A conveyor feeds cakes into a cutting machine. Its belt, 700 mm wide, slides over a flat surface between two end rollers. That surface is your part.

Datum: the middle of the bed, x along the belt, y across. Two side rails have their inner faces at y = ±412. Four cross tubes, 40 mm wide, support it from below at x = ±140 and ±420. The end rollers are 40 mm in diameter, with axes at x = ±529 and their tops level with the bed. A guide rail bolts down with two M5 bolts at x = −249 and 95, y = −390.

Up to 30 kg of cake rests on the belt. Nothing is cut here, so a sag of 2 mm does no harm. Crumbs and damp cloths are normal. 20 a year.

Since no blade lands here, the bed only has to carry weight and stay smooth under the belt. A flat 2 mm sheet of 304 does that. It is laser-cut and welds to rails of the same steel.

Take all 300 N on one 280 mm span between tubes, over a 400 mm wide cake. Even if the sheet were free to hinge at the tubes, it would sag about 1.7 mm.

The width is 824 mm, to meet both rails. The length is 1,028 mm: each end stops 15 mm before a roller's axis, which leaves about 3 mm to the roller's surface. Two 5.5 mm holes take the guide's bolts, 40 mm outside the belt's edge.

CAD program (CadQuery, mm):

```python
"""Infeed bed."""

import cadquery as cq

SIDES = (-1, 1)  # front and rear, or left and right
CLEAR = {3: 3.4, 4: 4.5, 5: 5.5, 6: 6.6, 8: 9, 10: 11, 12: 13.5, 16: 17}  # clearance holes


def pair(w, x=0, y=0):
    """Two points side by side."""
    return [(x + i * w / 2, y) for i in SIDES]


RAIL_Y = 420
RAIL_T = 8
BED_Y = RAIL_Y - RAIL_T
BED_L = 1028
BED_T = 2
GUIDE_X = -77
GUIDE_PITCH = 344
GUIDE_SCREW_Y = 390

bed = cq.Workplane("XY").rect(BED_L, 2 * BED_Y).extrude(BED_T)

# Through holes along z.
holes = (
    cq.Workplane("XY")
    .pushPoints(pair(GUIDE_PITCH, GUIDE_X, -GUIDE_SCREW_Y))
    .circle(CLEAR[5] / 2)
    .extrude(BED_T)
)

result = bed.cut(holes)
```
